The output shaft of a gate drive carries a worm wheel that can be uncoupled from it, and a chain sprocket. Stations run forward from the wheel's middle. Ball bearings, 25 mm bore and 12 mm wide, start at −28 and 25 mm, and a lip seal for 25 mm runs from 38 to 45 mm. The wheel's hub, bored 27 mm, lies from −6.5 to 15 mm; a loose ring bored 25.1 mm fills the space to the rear bearing. An 8 mm cross pin at 13 mm couples hub and shaft and must slide 6.7 mm forward, carried by a 12 mm rod from the rear; a spring 25 mm long lies in front of that rod, from 20 mm on. The sprocket, bored 22 mm with a 6 mm key, sits from 48 to 66 mm; other gates key one with 8 mm at 79 mm. The peak is 45 N m, with 1,390 N from the chain and 1,820 N across the wheel. Four thousand a year work outdoors.

I turn the shaft from C45 bar, bore it from both ends, mill slot and keyways, grind the seats and zinc-plate it.

The diameters step so that each part finds a shoulder. The wheel's journal is 26.92 mm across, and a 31 mm collar from 15 to 25 mm parts the wheel from the front bearing. The journal ends at −6.7 mm, where the loose ring seats, so the hub keeps 0.2 mm of float. The front end is 21.95 mm across and runs on to 110 mm.

The bore is reamed 12 mm for the rod as far as 30 mm, then runs at 11.8 mm to 45 mm for the spring. A slot 8.2 mm wide, from 8.5 to 24.2 mm, lets the pin slide and carries the torque. It is the weakest section in bending: with a chain at 79 mm and the worm's forces, about 52 N m on 980 mm³ gives 53 MPa, well inside C45's yield.

The two keyways lie on opposite sides. The front end also has a 12.5 mm axial hole and a 6 mm cross hole.

The model, in build123d:

```python
"""Output shaft."""

import math
from build123d import *

B6005 = (25, 47, 12, 32)
PITCH = {4: 0.7, 5: 0.8, 8: 1.25}
LEAD_IN = 0.5
PLAY = 0.05  # off the shaft, in spigots and sliding seats
SEAT_FIT = 0.01  # on the shaft, under inner rings (k5); outer rings slide in H7
DRAFT = 0.7
FRONT_BEARING = 25
REAR_BEARING = 16
HUB_FLOAT = 0.2
SHAFT_REAR = REAR_BEARING + B6005[2]
KNOB_THREAD = 8
KNOB_TURNS = 6
KNOB_TRAVEL = KNOB_TURNS * PITCH[KNOB_THREAD]
SHAFT_D, SHAFT_END = 22, 110
END_HOLE_D, END_HOLE_L = 12.5, 18
CROSS_HOLE_D, CROSS_HOLE_AT = 6, 102
OPEN_KEYWAY = (79, 20, 8, 4)  # middle, length, width, depth
KEY_W = 6
KEY_DEPTH = 3.5
KEY = (57, 16, KEY_W, KEY_DEPTH)  # under the sprocket
SPROCKET_BACK = 48
WHEEL_W = 13
JOURNAL_D, JOURNAL_PLAY, COLLAR_D = 27, 0.08, 31  # the wheel's rim, pressed on the hub, narrows its bore and takes 0.02 of the play; the loose ring seats on the journal's rear step
HUB_FACE = 15
DOG_D = 8
DOG_BITE = 6
DOG_PLAY = 0.2
DOG_AT = HUB_FACE - DOG_BITE + DOG_D / 2
KNOB_GAP = 0.8
DOG_TRAVEL, DOG_SPARE = KNOB_TRAVEL - KNOB_GAP, 0.5
DOG_SLOT = (DOG_AT - DOG_D / 2 - 0.5, DOG_AT + DOG_D / 2 + DOG_TRAVEL + DOG_SPARE)
ROD_D = 12
ROD_BORE_END, ROD_REAM_END = 45, 30


def turned(outline):
    """The solid of revolution about z of an outline of (radius, z); a third number rounds that corner."""
    with BuildPart(mode=Mode.PRIVATE) as body:
        with BuildSketch(Plane.XZ) as section:
            Polygon(*[point[:2] for point in outline], align=None)
            for r, z, radius in (point for point in outline if len(point) > 2):
                fillet(section.vertices().sort_by_distance((r, z, 0))[0], radius)
        revolve(axis=Axis.Z)
    return body.part


def taper(length, angle=DRAFT):
    return length * math.tan(math.radians(angle))


def output_shaft_outline():
    """From the rear end forward."""
    seat, journal, collar, end = (B6005[0] + SEAT_FIT) / 2, (JOURNAL_D - JOURNAL_PLAY) / 2, COLLAR_D / 2, (SHAFT_D - PLAY) / 2
    back = -WHEEL_W / 2 - HUB_FLOAT
    return [(seat - LEAD_IN, -SHAFT_REAR), (seat, 2 * LEAD_IN - SHAFT_REAR), (seat, back), (journal, back), (journal, HUB_FACE), (collar, HUB_FACE),
            (collar, FRONT_BEARING), (seat, FRONT_BEARING), (seat, SPROCKET_BACK - 2), (seat - LEAD_IN, SPROCKET_BACK), (end, SPROCKET_BACK),
            (end, SHAFT_END - LEAD_IN), (end - LEAD_IN, SHAFT_END)]


hole, rod = END_HOLE_D / 2, ROD_D / 2
with BuildPart() as shaft:
    add(turned([(0, ROD_BORE_END), (rod - 0.1, ROD_BORE_END), (rod - 0.1, ROD_REAM_END), (rod, ROD_REAM_END), (rod, LEAD_IN - SHAFT_REAR), (rod + LEAD_IN, -SHAFT_REAR),
                *output_shaft_outline(),
                (hole + LEAD_IN, SHAFT_END), (hole, SHAFT_END - LEAD_IN), (hole, SHAFT_END - END_HOLE_L), (0, SHAFT_END - END_HOLE_L - taper(hole, 20))]))
    for (middle, length, width, depth), side in ((OPEN_KEYWAY, 1), (KEY, -1)):
        with BuildSketch(Plane((side * (SHAFT_D / 2 - depth), 0, middle), (0, 0, 1), (side, 0, 0))):
            SlotOverall(length, width)
        extrude(amount=depth, mode=Mode.SUBTRACT)
    with BuildSketch(Plane((0, 0, 0), (0, 0, 1), (1, 0, 0))):
        with Locations((CROSS_HOLE_AT, 0)):
            Circle(CROSS_HOLE_D / 2)
        with Locations((sum(DOG_SLOT) / 2, 0)):  # the dog's slot
            SlotOverall(DOG_SLOT[1] - DOG_SLOT[0], DOG_D + DOG_PLAY)
    extrude(amount=COLLAR_D, both=True, mode=Mode.SUBTRACT)

result = shaft.part
```
